- Soft gripping face on a robot finger or thumb segment that also passes touch to magnetic sensors. Datum: centre of the sensor board, on the metal face; y along the segment. Sizes in mm.
- Metal face: 17 wide, and free for at least 13.2 each way along y.
- Board: 11 × 20.6 with corners of radius 4, in a pocket 0.1 larger all round, its top 0.4 below the face. Four Hall chips at (0, ±8.2) and (±2.5, 0) stand up to 0.9 above the face. Each has a capacitor 2.3 from its centre along y: toward +y at (0, −8.2) and (−2.5, 0), toward −y at the other two. Legs and capacitors need room 4.1 wide and up to 0.5 above the face.
- Over each chip goes a magnet, 2 across and 0.5 thick, 1.2 above it. It must move when the pad is pressed or dragged.
- The pad is bonded to board and metal.
- Load: 10 N in a normal grip. It must survive 140 N and still read.
- Dry rooms; each hand has four, so 1,200 a year.

Reading up to 140 N rules out a pad over an air gap, which would bottom out. This one is solid silicone of about 60 Shore A, and the full clamp averages only 140 / (16.4 × 26) = 0.33 MPa. How well it reads there has to be tested.

The pad is 16.4 × 26 mm and 3.8 mm high, inside the metal face. Its long edges are rounded to 2.8 mm and its ends slope, so objects don't catch. A spigot 0.4 mm deep drops into the board's seat and locates the magnets over the chips.

Underneath, each chip has a close room, which the bonding silicone fills. Above it a 1.4 mm neck leads to a 2 mm magnet pocket, 2.1 mm up, so the magnet snaps in past a 0.3 mm lip. That leaves 1.2 mm of rubber over it. The lips strip off the mould's core, so a plain two-part mould is enough.

CAD program (CadQuery, mm):

```python
"""Base pad."""

import cadquery as cq

SENSOR, SENSOR_T, SENSOR_CORNER, SENSOR_SUNK = (11, 20.6), 0.8, 4, 1.2
TAXELS = [(0, -8.2), (-2.5, 0), (2.5, 0), (0, 8.2)]      # centres of the Hall chips
CHIP_ROOM = (2.2, 3.4, 1.5)
LEG_ROOM = (4.1, 4.6, 0.5)
MAGNET_D, MAGNET_H, MAGNET_LIP, MAGNET_UP = 2, 0.5, 0.3, 2.1
PAD, PAD_H, PAD_R = (16.4, 26), 3.8, 2.8


def capacitor_side(x, y):
    """The way along its board in which a chip's capacitor lies."""
    return 1 if x + y < 0 else -1


def taxel_room():
    """The hollows of a touch pad: a close room for each Hall chip, and over it a neck and a pocket for the magnet. All are filled with neutral-curing (alkoxy) RTV silicone as the pad is bonded on."""
    room = cq.Workplane("XY").pushPoints(TAXELS).circle(MAGNET_D / 2 - MAGNET_LIP).extrude(MAGNET_UP)
    for (*size, top), shift in ((CHIP_ROOM, 0), (LEG_ROOM, (LEG_ROOM[1] - CHIP_ROOM[1]) / 2)):
        room = room.union(
            cq.Workplane("XY").workplane(offset=top)
            .pushPoints([(x, y + capacitor_side(x, y) * shift) for x, y in TAXELS])
            .rect(*size)
            .extrude(SENSOR_T - SENSOR_SUNK - top)
            .edges("|Z").fillet(0.5)
        )
    magnets = (
        cq.Workplane("XY").workplane(offset=MAGNET_UP)
        .pushPoints(TAXELS).circle(MAGNET_D / 2).extrude(MAGNET_H)
    )
    return room.union(magnets)


def pad_spigot():
    """Locates a pad in its sensor's seat, and is bonded all over the board."""
    return (
        cq.Workplane("XY")
        .rect(*SENSOR)
        .extrude(SENSOR_T - SENSOR_SUNK)
        .edges("|Z").fillet(SENSOR_CORNER)
    )


def base_pad_body():
    sloping_ends = (
        cq.Workplane("YZ")
        .polyline([(-PAD[1] / 2, 0), (PAD[1] / 2, 0), (PAD[1] / 2 - 1.6, PAD_H + 1), (1.6 - PAD[1] / 2, PAD_H + 1)])
        .close()
        .extrude(20, both=True)
    )
    return (
        cq.Workplane("XY")
        .box(*PAD, PAD_H, centered=(True, True, False))
        .edges("|Y and >Z").fillet(PAD_R)
        .intersect(sloping_ends)
    )


result = base_pad_body().union(pad_spigot()).cut(taxel_room())
```
